A toothed belt draws a carriage along a robot's boom. At the far end it turns back round a free-running wheel, which is the piece wanted here.

Requirements:
- Belt: 16 mm wide and 2.7 mm thick over its teeth, which face the wheel. The driving pulley at the other end measures 46.5 mm over its teeth, and both runs should lie nearly parallel.
- Bearings: two sealed ball bearings, 12 × 28 × 8 mm, on a fixed axle. A 4 mm ring keeps their inner rings apart, and the whole stack is 20 mm long.
- A fixed plate stands 1.5 mm beside the stack.
- Load 800 N from the belt, at about 40 rpm.
- The belt must not wander off.
- Open to rain and chaff, with 150 wheels needed a year.

This wheel transmits no drive, so it has a plain face and needs no teeth. Its 46.5 mm diameter matches the pulley's, which keeps the two runs nearly parallel.

Two flanges, 54 mm across and 1.5 mm thick, leave 17 mm for the 16 mm belt. They stand 3.75 mm above the face, about 1 mm more than the belt's thickness.

The wheel is 20 mm wide, like the bearing stack, so it stays 1.5 mm off the plate. Each side has a seat 8 mm deep and 27.98 mm across, a light press for the outer ring, with a lead-in. The 25 mm bore between them leaves a shoulder 4 mm wide, the same as the ring between the inner rings, so the bearings aren't forced against each other.

At 400 N a bearing, 6061 is strong enough and stands the weather. The wheel is turned from bar, with one seat bored from each side.

The model, in build123d:

```python
"""Idler. Two sealed 6001 bearings are pressed in, one from each side."""

from build123d import *

FIT, LEAD_IN = 0.02, 0.5  # each bearing seat is bored FIT smaller than the bearing, for a light press
PULLEY_D = 46.5
PULLEY_W = 20
FLANGE_D = 54
FLANGE_T = 1.5
BEARING = (12, 28, 8)
UP = (0, 0, 1)
DOWN = (0, 0, -1)


def facing(point, way, across=None):
    return Location(Plane(point, x_dir=across, z_dir=way))


CUT, STANDING = Mode.SUBTRACT, (Align.CENTER, Align.CENTER, Align.MIN)


def boss(d, zs, places=((0, 0),), mode=Mode.ADD):
    """Cylinders between two heights, on points or along the z of places."""
    with Locations(*places), Locations((0, 0, min(zs))):
        Cylinder(d / 2, abs(zs[1] - zs[0]), align=STANDING, mode=mode)


def bore(d, zs, places=((0, 0),)):
    boss(d, zs, places, CUT)


def seating(d, depth, place):
    """A bore with a lead-in, into the face at place."""
    bore(d, (-depth, 0), [place])
    with Locations(place * Pos(0, 0, -LEAD_IN)):
        Cone(d / 2, d / 2 + LEAD_IN, LEAD_IN, align=STANDING, mode=CUT)


_, outer, depth = BEARING
with BuildPart() as part:
    boss(PULLEY_D, (0, PULLEY_W))
    boss(FLANGE_D, (0, FLANGE_T), [(0, 0, 0), (0, 0, PULLEY_W - FLANGE_T)])
    bore(outer - 3, (0, PULLEY_W))
    seating(outer - FIT, depth, facing((0, 0, 0), DOWN))
    seating(outer - FIT, depth, facing((0, 0, PULLEY_W), UP))

result = part.part
```
